In each digit of a robot hand, two crossed 0.6 mm steel cords run from this fixed part to a groove in the fingertip, 5.2 mm in radius to the cord's middle, so that the tip curls 0.6° for each degree the knuckle bends. It sits on the knuckle's 3 mm pin, in a 4 mm wide slot in the turning finger, and is held from turning by a slot in the palm or the thumb's base, 3.6 mm wide along the pin, which spans from 2.7 mm on the palm's inner side to 0.7 mm on the outer side of the pin's axis and runs from 9.5 to 14.5 mm above it. An actuator's pocket begins 1.9 mm to the outer side, a cord pulls with up to 60 N, and 500 are needed a year.

The curl ratio fixes the radius: 0.6 × 5.2 = 3.1 mm to the middle of the cord. With a 0.6 mm cord the drum itself is 5.6 mm in diameter. It is 3.4 mm wide, which leaves 0.3 mm on each side in the finger.

A cord at 60 N tries to turn it with 60 × 3.1 = 186 N mm. A tail 14 mm long reaches into the fixed slot and is glued there. Its section of 3.2 × 3.4 mm has a modulus of 5.8 mm³, and without holes for the cords it would see about 25 MPa at the drum's edge. The tail lies off centre, so in the slot it stays 1.3 mm clear of the actuator's pocket.

A smooth drum would have nothing to hold the cords' ends against 60 N, and past about 33° of the knuckle's 78° a plain tail would stand where the inner cord should wind. So two level holes, 0.8 mm square, run between the tail's inner and outer faces, 0.7 mm to each side of its middle and with their axes 3.1 mm from the pin's. On the side from which its cord comes, each hole is open down to the drum, so the cord lies on the drum's round at every bend. Each cord ends on the far face in a soldered stop, 2 mm across and 1.5 mm long, which presses on the tail with 60 / (3.14 − 0.64) = 24 MPa.

The holes leave 1.8 mm of the tail's width. At 3.2 mm thick it would have only 1.8 × 3.2² / 6 = 3.1 mm³ and see about 47 MPa, which is close to what breaks PA12. So up to 9 mm above the pin it is 1 mm thicker to the outer side: 1.8 × 4.2² / 6 = 5.3 mm³, which keeps the stress at about 27 MPa, and PA12 carries that. There the tail's clearance to the actuator's pocket is 0.3 mm. The inner cord's stop, for which the drum has a small flat, reaches 1.2 mm into the pocket, but stays 0.9 mm short of the head of the actuator's rod, which begins 4 mm to the outer side of the pin's axis. The outer cord's stop stays 0.4 mm clear of the floor of the finger's slot at the full bend.

Sintering makes many such small pieces in one batch. A 0.7 mm drill clears the powder from the cords' holes. It stays unpainted, since paint would change the cord radius and close the 3.15 mm pin hole.

The part in CadQuery (millimetres):

```python
"""Cord drum. It stands still on the knuckle's pin, so that the crossed cords curl the tip as the digit bends."""

import cadquery as cq

PIN_BONDED = 0.15
DRUM_R = 3.1
DRUM_TAIL = (-2.8, 0.6, 14)
CORD_HOLE, CORD_Y = 0.8, 0.7  # the cords' square holes, and how far each lies from the tail's middle
TAIL_ROOT = (1, 9)  # how much thicker the tail is to make up for them, and up to what height


def block(x0, x1, y0, y1, z0, z1):
    return cq.Workplane(origin=(x0, y0, z0)).box(x1 - x0, y1 - y0, z1 - z0, centered=False)


x0, x1, end = DRUM_TAIL
root, half = x1 + TAIL_ROOT[0], CORD_HOLE / 2
drum = block(x0 + 0.2, x1, -1.7, 1.7, 0, end).union(block(x0 + 0.2, root, -1.7, 1.7, 0, TAIL_ROOT[1]))
for y, low, high in ((-CORD_Y, 0, 4), (CORD_Y, -4, 0)):  # the outer cord's hole and the inner one's, open below where the cord comes in
    drum = drum.cut(block(-4, 4, y - half, y + half, DRUM_R - half, DRUM_R + half))
    drum = drum.cut(block(low, high, y - half, y + half, 0, DRUM_R))
drum = drum.union(cq.Workplane("XZ").circle(DRUM_R - 0.3).extrude(1.7, both=True))  # after the holes, so that it stays round under the cords
drum = drum.cut(block(root, 4, -0.3, 2, 2, 5))  # room for the inner cord's stop
drum = drum.cut(cq.Workplane("XZ").circle((3 + PIN_BONDED) / 2).extrude(2, both=True))

result = drum
```
